A slender arm carries a slider over open acid samples; 600 a year. Its datum is the axis of a 5 mm lead screw running along it; x forward from the head, y right, z up, mm. The head offers a flat face at y 7.5 with two 4 mm dowels at x 0 and 13.5 and an M4 thread between them.

At x 213 the arm supports the screw's end in a plastic bush, 6 across with an 11 mm flange. The bush must be held sideways but free to settle 0.3 up or down. The slider surrounds the screw with a tongue 10.2 high, hangs from the arm's upper side and carries a tube at y -12.5, so the left must stay open. Its back plate, y -7.7 to -11.7, must be stopped at x 207. Someone will lean on the arm: 20 N down at x 208. The head's window is 18 wide.

The slider needs top, right and bottom but an open left, which describes a channel. In 0.91 mm stainless, 15 x 13 mm outside, it leaves 11.2 mm inside for the tongue and bears dilute nitric acid without a coating.

The knock puts 20 x 208 / 13.5 = 308 N on a dowel, or 85 MPa on the edge of its hole. Bending there is only about 23 MPa. Both dowel holes are therefore round and reamed to 4.02 mm, as the flat side of a slot would dent.

Flanges this close together leave little room for a brake's punch, so a laser-cut blank is formed in one stroke of a channel die. The web's end folds in as a tab. It has an upright slot, 6.1 x 6.7 mm, that locates the bush sideways and lets it settle in height. Near the tip each flange has an ear, 2.5 mm proud, that stops the slider's back plate.

CAD program (FreeCAD, mm):

```python
"""Arm. Stainless channel, open to the left; the tab at its tip takes the lead screw's end bush, and two reamed holes at its root the dowels."""

import math

import FreeCAD as App
import Part
from FreeCAD import Vector

UP = Vector(0, 0, 1)
DOWN = Vector(0, 0, -1)
REAR = Vector(-1, 0, 0)
RIGHT = Vector(0, 1, 0)
LEFT = Vector(0, -1, 0)
BOTH = (-1, 1)
THIN = 0.91
CLEAR = {2.5: 2.9, 3: 3.4, 4: 4.5}
DOWEL_D = 4
DOWEL_SLIP = DOWEL_D + 0.02
ARM_X, ARM_W, ARM_H, ARM_EAR, ARM_HOLES_X = (-3.5, 213), 15, 13, (4, 2.5), (40, 189)
ARM_DOWELS_X = (0, 13.5)
ARM_SCREW_X = sum(ARM_DOWELS_X) / 2
END_BUSH_D = 6
END_SEAT = (END_BUSH_D + 0.1, END_BUSH_D + 0.7)  # it locates the bush sideways, and lets it find the slider's height


def span(size, middle=0):
    return middle - size / 2, middle + size / 2


def block(x, y, z):
    """A box, by its limits."""
    return Part.makeBox(x[1] - x[0], y[1] - y[0], z[1] - z[0], Vector(x[0], y[0], z[0]))


def pierce(body, d, spots):
    """Drills the web through at each x."""
    return body.cut([Part.makeCylinder(d / 2, ARM_W, Vector(x, 0, 0), RIGHT) for x in spots])


def fold(corner, legs, length, t, r=None):
    """A square bend in sheet: its outer faces would meet at corner, and legs are the ways that its two flats run."""
    (a, b), r = legs, r or t
    centre = corner + (a + b) * (r + t)
    axis = a.cross(b)
    ways = (a * -1, (a + b) * -math.sqrt(0.5), b * -1)
    outer = [centre + way * (r + t) for way in ways]
    inner = [centre + way * r for way in ways]
    ring = Part.Face(Part.Wire([
        Part.Arc(*outer).toShape(),
        Part.LineSegment(outer[2], inner[2]).toShape(),
        Part.Arc(*reversed(inner)).toShape(),
        Part.LineSegment(inner[0], outer[0]).toShape(),
    ]))
    ring.translate(axis * (-length / 2))
    return ring.extrude(axis * length)


def end_seat(x, length):
    """The upright slot for the end bush, from x onwards."""
    r = END_SEAT[0] / 2
    top = END_SEAT[1] / 2
    z = top - r
    outline = Part.Wire([
        Part.Arc(Vector(x, r, z), Vector(x, 0, top), Vector(x, -r, z)).toShape(),
        Part.LineSegment(Vector(x, -r, z), Vector(x, -r, -z)).toShape(),
        Part.Arc(Vector(x, -r, -z), Vector(x, 0, -top), Vector(x, r, -z)).toShape(),
        Part.LineSegment(Vector(x, r, -z), Vector(x, r, z)).toShape(),
    ])
    return Part.Face(outline).extrude(Vector(length, 0, 0))


def arm_channel():
    """The arm as it leaves the die."""
    bend, web, (root, tip) = 2 * THIN, ARM_W / 2, ARM_X
    end, neck = tip - bend, ARM_H - 2 * bend - 1

    plate = block((root, end), (web - THIN, web), span(ARM_H - 2 * bend))
    plate = pierce(plate, 3, ARM_HOLES_X)
    plate = pierce(plate, CLEAR[4], [ARM_SCREW_X])
    parts = [plate]

    for s, inward in zip(BOTH, (UP, DOWN)):
        parts.append(fold(Vector((root + end) / 2, web, s * ARM_H / 2), (inward, LEFT), end - root, THIN))
        z = span(THIN, s * (ARM_H - THIN) / 2)
        parts.append(block((root, end), (-web, web - bend), z))
        ear = block((end - ARM_EAR[0], end), (-web - ARM_EAR[1], -web), z)
        corners = [e for e in ear.Edges
                   if e.BoundBox.ZLength > THIN / 2 and e.CenterOfMass.y < -web - ARM_EAR[1] / 2]
        parts.append(ear.makeFillet(1, corners))

    parts.append(fold(Vector(tip, web, 0), (REAR, LEFT), neck, THIN))
    tab = block((tip - THIN, tip), (1 - web, web - bend - 1), span(ARM_H - 2))
    tab = tab.makeFillet(1, [e for e in tab.Edges if e.BoundBox.XLength > THIN / 2])
    tab = tab.fuse(block((tip - THIN, tip), (0, web - bend), span(neck))).removeSplitter()
    parts.append(tab.cut(end_seat(tip - bend, 2 * bend)))

    return parts[0].multiFuse(parts[1:]).removeSplitter()


arm = pierce(arm_channel(), DOWEL_SLIP, ARM_DOWELS_X)

result = arm
Part.show(result)
```
